Each phase of a generator winding leaves its resin body at a terminal, where a lead can be taken off again for repair. Design the terminal. Depths are from the resin's front face.

- Resin body: a ring 22 mm thick with a 220 mm bore, cast round the terminal, whose centre is at radius 125 mm.
- Winding: a 2.4 mm copper wire arrives radially from outside, 4 mm deep, and is soldered on before casting.
- Lead: ring lug for M4, 8 mm across with a 4.3 mm hole, fitted from the front.
- Current: 7.2 A continuously, 28 A for a few seconds.
- An earthed iron web stands 43 mm in front of the face. Terminal, lug and screw must stay 5.5 mm clear of it.
- Tightening the screw must neither turn the terminal nor pull it out.
- Damp outdoor air.
- 900 a year, three to a generator.

Brass solders well, conducts, doesn't rust and turns quickly, so the terminal is a 24 mm length of 10 mm brass rod.

Of this, 14 mm sits in the resin, with 8 mm of resin left behind it. The other 10 mm lifts the lug off the face and still leaves well over 20 mm to the iron web.

A 2.5 mm hole runs across the post, 4 mm below the resin's face. The winding's wire passes right through it and is soldered there, which also stops the post from turning under the screw. Lower down, a groove 4 mm wide and 7 mm across at its bottom fills with resin and holds the post against pulling out.

The top is flat and tapped M4. The lug bears on about 36 mm² of it, so 7.2 A crosses at 0.2 A/mm².

The part in FreeCAD (millimetres):

```python
"""Stator post. z = 0 is its foot, 14 mm below the resin's front face; z points out of the resin, and x outward along the winding's wire."""

import FreeCAD as App
import Part
from FreeCAD import Vector

STATOR_T = 22
WIRE_D = 2.4
TAIL_LEVEL = 7
POST_D = 10
POST_SUNK = 14
POST_L = 24
POST_THREAD = 8

POST_CROSS_HOLE = Vector(POST_D / 2, 0, POST_SUNK - STATOR_T / 2 + TAIL_LEVEL)


def post_blank():
    r = POST_D / 2
    foot = Part.makeCylinder(r, 4)
    groove = Part.makeCylinder(r - 1.5, 4, Vector(0, 0, 4))  # the groove keys it in the resin
    shank = Part.makeCylinder(r, POST_L - 8, Vector(0, 0, 8))
    return foot.multiFuse([groove, shank])


thread = Part.makeCylinder(4 / 2, POST_THREAD + 1, Vector(0, 0, POST_L - POST_THREAD))  # M4
cross_hole = Part.makeCylinder(WIRE_D / 2 + 0.05, POST_D + 2, POST_CROSS_HOLE + Vector(1, 0, 0), Vector(-1, 0, 0))

result = post_blank().cut(thread).cut(cross_hole)
Part.show(result)
```
